- Under a mower's nose, an inline plug and two 2 mm leads must be held and kept from grass and blades.
- Datum: the centre of the leads' grommet on the floor's underside. x to the mower's left, y rearward, depth downward; mm.
- Grommet head: 16 across, 2 deep.
- Plug: 10 diameter, lying along y at x = 0, its axis 5 deep, from y = −18 forward. An 8 mm groove runs round it from y = −25.6 to −28.1. The leads leave its rear end and turn up into the grommet.
- Screw bosses, flush with the floor: (16.5, −21) and (16.5, −4), for 4.2 mm tapping screws.
- Blades: radius 110 about (52, 112), as high as 15.4 below the floor. Keep at least 7 away.
- The plug must not move when its other half is pulled off by hand.
- Water must run out.
- Quantity: 60,000 a year.

The blades decide the shape. A box deep enough for the plug, 13.5 mm, would come too near them at its rear. Behind y = −2 its floor therefore rises at 35 degrees, which keeps about 8 mm from the blade circle at the highest cut. The leads turn up there and need less depth.

The box is 21 mm wide. With 2 mm walls it just takes the 16 mm grommet head. Its front wall, also 2 mm, has a notch 8.1 mm wide that drops into the plug's groove, so a pull on the plug goes into the wall. A rib behind it cradles the plug against the floor.

Both screws sit in one 2.4 mm ear at the side. A 3 mm hole in the floor drains the box behind the rib. But the rib runs from wall to wall, and with that hole alone at least 1.5 mm of water would stay in front of it, under the plug. A second 3 mm hole therefore drains the floor there, at x = 0, y = −23.7.

PP is tough and takes up hardly any water. The part is injection moulded without slides: notch and drains are formed where the two mould halves meet.

The part in CadQuery (millimetres):

```python
"""Lead cover. It shields the charging leads and their grommet from grass and blades, and holds the plug against the floor by its groove.

It is drawn where it sits in the mower, z up, the origin on the ground under the rear axle; the brief's datum lies at (-52, -312, 76)."""

import math
import cadquery as cq

FRONT_FLOOR = 76
REAR_FLOOR = 42
BAY_ROOF = 66
GROMMETS = [((-52, -312), FRONT_FLOOR), ((60, 16), BAY_ROOF), ((-80, 56), REAR_FLOOR)]  # charging leads, battery lead, leak-test port
LEAD_PLUG_Y = -330
LEAD_PLUG_D = 10
LEAD_PLUG_NECK = 8
LEAD_COVER_W, LEAD_COVER_L, LEAD_COVER_H, LEAD_COVER_EAR, LEAD_COVER_SCREWS = 21, 38.5, 13.5, 2.4, [(-35.5, -333), (-35.5, -316)]
LEAD_COVER_KNEE, LEAD_COVER_SLOPE = -314, 35  # behind this its floor rises, clear of the blades at the highest cut
BIG_SCREW, SMALL_SCREW = 4.2, 2.9
CLEAR = {BIG_SCREW: 4.8, SMALL_SCREW: 3.4}


def tan(angle):
    return math.tan(math.radians(angle))


def brick(x0, x1, y0, y1, z0, z1, draft=0, radius=0):
    """The outline from z0 to z1; with draft it narrows toward z1."""
    sections = []
    for z, grow in ((z0, 0), (z1, -abs(z1 - z0) * tan(draft))):
        section = cq.Sketch().rect(x1 - x0 + 2 * grow, y1 - y0 + 2 * grow)
        if radius:
            section = section.vertices().fillet(radius + grow)
        sections.append(section.moved(cq.Location(cq.Vector((x0 + x1) / 2, (y0 + y1) / 2, z))))
    return cq.Workplane("XY").placeSketch(*sections).loft(ruled=True)


def lead_box(wall=0, floor=0):
    (x, y), top = GROMMETS[0]
    side, end = LEAD_COVER_W / 2 - wall, y + LEAD_COVER_W / 2
    ramp = (
        cq.Workplane("XY", origin=(0, -10, -20))
        .box(40, 40, 20 + floor, centered=(True, False, False))
        .rotate((0, 0, 0), (1, 0, 0), LEAD_COVER_SLOPE)
        .translate((x, LEAD_COVER_KNEE, top - LEAD_COVER_H))
    )
    return brick(x - side, x + side, end - LEAD_COVER_L + wall, end - wall, top, top - LEAD_COVER_H + floor, 1.5, 4 - wall).cut(ramp)


((x, y), top), r, neck = GROMMETS[0], LEAD_PLUG_D / 2, LEAD_PLUG_NECK / 2 + 0.05
(ear, front), (_, back) = LEAD_COVER_SCREWS

rib = brick(x - 9, x + 9, LEAD_PLUG_Y - 3.8, LEAD_PLUG_Y - 2.2, top - LEAD_COVER_H + 1, top - r - 1, 0.5)
plug = (
    cq.Workplane("XZ", origin=(x, LEAD_PLUG_Y, top - r))
    .circle(r)
    .extrude(6)
    .faces("<Y")
    .workplane()
    .circle(neck)
    .extrude(8)
)
slot = brick(x - neck, x + neck, LEAD_PLUG_Y - 14, LEAD_PLUG_Y - 6, top - r, top, -3)

# a drain on each side of the rib, and the screws
drains = (
    cq.Workplane("XY", origin=(0, 0, top - LEAD_COVER_H))
    .pushPoints([(x, y - ahead) for ahead in (12, 23.7)])
    .circle(3 / 2)
    .extrude(LEAD_COVER_H - r)
)
screws = (
    cq.Workplane("XY", origin=(0, 0, top - LEAD_COVER_EAR))
    .pushPoints(LEAD_COVER_SCREWS)
    .circle(CLEAR[BIG_SCREW] / 2)
    .extrude(LEAD_COVER_EAR)
)

result = (
    lead_box()
    .union(brick(x, ear + 5, front - 5, back + 5, top, top - LEAD_COVER_EAR, 1, 4))
    .cut(lead_box(2, 2))
    .union(rib)
    .cut(plug)
    .cut(slot)
    .cut(drains)
    .cut(screws)
)
```
